This upright cross member joins two side rails, 222 mm apart inside, in a drone's frame, with a battery on its inner side and a second wall 39 mm further out. With z = 0 on the arms' axes, two 40 mm spars end on it at x = ±58.9, 30 degrees from square, each pressing down with 970 N through a seat with four M3 threads on 42 x 39 mm centred at x = ±61.5; their leads, with a 15.8 x 8.2 mm plug, go on inward. It meets rail screws at z = 19 and -33, the outer wall's lip at x = ±25 and ±80, z = -35.3, and that wall's lugs at x = ±94.9, z = -52.2, and it reaches down to two M4 undercarriage bolts at x = ±76, z = -150, 9 mm outward, each bringing 365 N up or 80 N fore and aft; 120 a year.

Everything here bolts to flat faces, and 120 a year favours a part without dies. So it is one piece of 1 mm 5052, laser-cut and folded.

A flat leg 18 mm wide and 106 mm long, held at both ends, would see 80 x 53 / 3 mm³ = 1,400 MPa fore and aft. Each leg is therefore a channel. Its outer cheek widens into a gusset 62 mm high that runs across to the outer wall and ends in a screwed tab, with a 30 mm radius where it runs out. A test must show whether the sheet's corners still yield.

The spars end on the web, so it needs only a 20 mm hole for each set of leads. With an edging grommet 0.8 mm thick, the plug's 17.8 mm diagonal still passes.

Side tabs 66 mm high take the rail screws in clinch nuts, a top flange stiffens the edge, and a 46 mm hole in the middle saves weight.

CAD program (CadQuery, mm):

```python
"""Inner wall."""

import math
import cadquery as cq

BEARINGS = (0, 60, 120, 180, 240, 300)
GLUE = 0.2  # bond line
CLOSE = 3.1  # hole for an M3 screw that locates
BELLY = -153
PAN_T = 1.2
PAN_DROP = 2
PAN_RIM_H = 2.6
PAN_Z = BELLY - PAN_DROP
PAN_FLOOR = PAN_Z + PAN_T
STRUT_Y = 92
GROMMET_HOLE = 20
THIN = 1
BEND_R = 1.2
FLANGE = 7
BEND = BEND_R + THIN  # from the start of a bend to the flange's outer face
FLOOR_PLATE_Z = PAN_FLOOR + PAN_RIM_H + GLUE
FRAME_X, FRAME_TOP, FRAME_BOTTOM = 111, 30, -44  # the rails' inner faces, and the walls' top and bottom
WALL_Y = (102, 141)  # the middle of the inner and of the outer wall
TAB_L, TAB_H, TAB_SCREW, LIP_SCREW_X = 12, 66, 6.5, (-80, -25, 25, 80)  # a screw stands TAB_SCREW from its bend
TAB_SCREW_Z = (19, -33)  # driven from outside the rails, into clinch nuts in the tabs
SHELF_L = WALL_Y[1] - WALL_Y[0] - THIN - BEND_R - BEND
LEG_W, LEG_FLANGE, FOOT_L = 18, 5, 15
GUSSET_H = 62
GUSSET_R = 30
GUSSET_TAB_H = 12
SKEW = 90 - BEARINGS[1]  # a stub spar meets the walls so far from square
SEAT_T = 8
SKEW_SEAT_SCREWS = (42, 39)
INNER_WINDOW = 46
CLINCH = {3: (4.2, 6.3, 1.5), 4: (5.4, 7.9, 2)}  # clinch nuts: hole, body, height
CLAMP_X = 76
CLAMP_BOLT_Y = 19


def leaf(width, length, holes=(), d=CLOSE):
    """A flange beyond its bend: x along the bend, y away from it."""
    flat = (
        cq.Workplane("XY")
        .box(width, length, THIN, centered=(True, False, False))
        .edges("|Z and >Y")
        .fillet(2)
    )
    if holes:
        flat = flat.pushPoints(holes).circle(d / 2).cutBlind(THIN)
    return flat


def fold(x, y, outward, way, width, flat):
    """A flange and its bend on the edge whose middle is x, y and which faces that bearing, folded up (way 1) or down."""
    centre = THIN / 2 + way * (BEND_R + THIN / 2)
    return (
        cq.Workplane("XZ")
        .moveTo(0, THIN / 2)
        .rect(width, THIN)
        .revolve(90, (0, centre), (way, centre))
        .union(flat.rotate((0, 0, centre), (1, 0, centre), way * 90))
        .rotate((0, 0, 0), (0, 0, 1), outward - 90)
        .translate((x, y, 0))
    )


def spar_x(y):
    """Where a stub spar's axis passes y."""
    return y * math.tan(math.radians(SKEW))


def seat_x(wall_y):
    return spar_x(wall_y + (THIN + SEAT_T) / 2)


def gusset(height):
    """A leg's outer cheek, as a leaf that reaches the outer wall at its top, with its tab."""
    top = -height / 2
    end, run_out = (-top, LEG_FLANGE), (top + GUSSET_H, LEG_FLANGE)
    flat = (
        cq.Workplane("XY")
        .polyline([(top, 0), (-top, 0), end, run_out, (top + GUSSET_TAB_H, SHELF_L), (top, SHELF_L)])
        .close()
        .extrude(THIN)
    )
    for corner, radius in ((end, 2), (run_out, GUSSET_R)):
        flat = (
            flat.edges("|Z")
            .edges(cq.selectors.NearestToPointSelector((*corner, THIN / 2)))
            .fillet(radius)
        )
    tab = leaf(GUSSET_TAB_H, TAB_L, [(0, TAB_SCREW)], CLINCH[3][0])
    return flat.union(fold(top + GUSSET_TAB_H / 2, SHELF_L, 90, -1, GUSSET_TAB_H, tab))


def inner_wall():
    """The stub spars stop on it, and their leads pass it. Its two legs are gusseted channels, each with a foot on a strut clamp's outer bolt."""
    ankle = FLOOR_PLATE_Z + THIN + BEND
    wall_top = FRAME_TOP - BEND
    wall_middle = (FRAME_TOP + FRAME_BOTTOM) / 2
    spar, seat = spar_x(WALL_Y[0]), seat_x(WALL_Y[0])
    seat_dx, seat_dy = SKEW_SEAT_SCREWS
    screws = [
        (side * seat + i * seat_dx / 2, j * seat_dy / 2)
        for side in (1, -1)
        for i in (1, -1)
        for j in (1, -1)
    ]
    screws += [(x, FRAME_BOTTOM + BEND + TAB_SCREW) for x in LIP_SCREW_X]

    # y is up, and the +Z side faces away from the packs
    wall = (
        cq.Workplane("XY")
        .moveTo(0, (wall_top + FRAME_BOTTOM) / 2)
        .rect(2 * (FRAME_X - BEND), wall_top - FRAME_BOTTOM)
        .extrude(THIN)
        .pushPoints([(side * CLAMP_X, (FRAME_BOTTOM + ankle) / 2) for side in (1, -1)])
        .rect(LEG_W, FRAME_BOTTOM - ankle)
        .extrude(THIN)
        .pushPoints([(spar, 0), (-spar, 0)])
        .circle(GROMMET_HOLE / 2)
        .cutBlind(THIN)
        .pushPoints(screws)
        .circle(CLOSE / 2)
        .cutBlind(THIN)
        .pushPoints([(0, wall_middle)])
        .circle(INNER_WINDOW / 2)
        .cutBlind(THIN)
    )

    top, bottom = FRAME_BOTTOM - BEND, ankle + THIN
    height, middle = top - bottom, (top + bottom) / 2
    cheek = leaf(height, LEG_FLANGE)
    foot = leaf(LEG_W, FOOT_L, [(0, STRUT_Y + CLAMP_BOLT_Y - WALL_Y[0] - THIN / 2 - BEND_R)], CLINCH[4][0])
    tab = leaf(TAB_H, TAB_L, [(wall_middle - z, TAB_SCREW) for z in TAB_SCREW_Z], CLINCH[3][0])
    for flange in (
        fold(CLAMP_X - LEG_W / 2, middle, 180, 1, height, cheek),
        fold(CLAMP_X, ankle, 270, 1, LEG_W, foot),
        fold(FRAME_X - BEND, wall_middle, 0, 1, TAB_H, tab),
        fold(CLAMP_X + LEG_W / 2, middle, 0, 1, height, gusset(height)),
    ):
        wall = wall.union(flange).union(flange.mirror("YZ"))

    top_l = 2 * (FRAME_X - 2 * BEND)
    return wall.union(fold(0, wall_top, 90, 1, top_l, leaf(top_l, FLANGE)))


result = inner_wall()
```
